An 11 kg benchtop machine stands on this floor piece, which also closes its housing from below. The housing's opening is 282 mm square with 14 mm corner radii; measured from its centre, four posts with M8 threads end at (±124, ±84) and carry the whole machine. Underneath go four 20 mm rubber feet with M4 screws. A motor above needs cooling air from below, and the piece must be earthed because mains wiring lies over it. Yearly need: 1,500.

The piece links posts to feet, so it should be flat, stiff and conductive. Galvanised steel, 2 mm thick, does this as a laser-cut blank without bends.

At 281 mm square it drops into the opening with 0.5 mm to spare on each side. Four 9 mm holes take the M8 screws. The feet stand at (±115, ±115), near the corners for stability and only 32 mm from the posts. Each carries 27 N, so the bending moment is 27 × 32 = 860 N mm. On a strip 40 mm wide that is about 32 MPa, well within mild steel.

The foot holes are 5.4 mm for clinch nuts, because 2 mm of sheet is thin for an M4 thread. A 4 mm hole takes a pressed earth stud.

Twenty-four slots of 3 × 50 mm let air in and are too narrow for a finger.

The model, in build123d:

```python
"""Bottom plate."""

from build123d import *

FOOT_AT = 115
PLATE_W, PLATE_T, PLATE_R, CLINCH_HOLE, EARTH_STUD = 281, 2, 13.5, 5.4, (-40, 100)  # bottom plate
PILLAR_X = 124
PILLAR_Y = 84
PILLARS = [(i * PILLAR_X, j * PILLAR_Y) for i in (1, -1) for j in (1, -1)]
FEET = [(i * FOOT_AT, j * FOOT_AT) for i in (1, -1) for j in (1, -1)]
VENT_W, VENT_L, VENT_PITCH, VENTS = 3, 50, 9, 12
PLATE_VENTS = [(x, (k - (VENTS - 1) / 2) * VENT_PITCH) for x in (-90, -30) for k in range(VENTS)]
M8_CLEAR = 9
CUT = Mode.SUBTRACT

with BuildPart() as plate:
    with BuildSketch():
        RectangleRounded(PLATE_W, PLATE_W, PLATE_R)
        for places, d in ((PILLARS, M8_CLEAR), (FEET, CLINCH_HOLE), ([EARTH_STUD], 4)):
            with Locations(*places):
                Circle(d / 2, mode=CUT)
        with Locations(*PLATE_VENTS):
            SlotOverall(VENT_L, VENT_W, mode=CUT)
    extrude(amount=PLATE_T)

result = plate.part
```
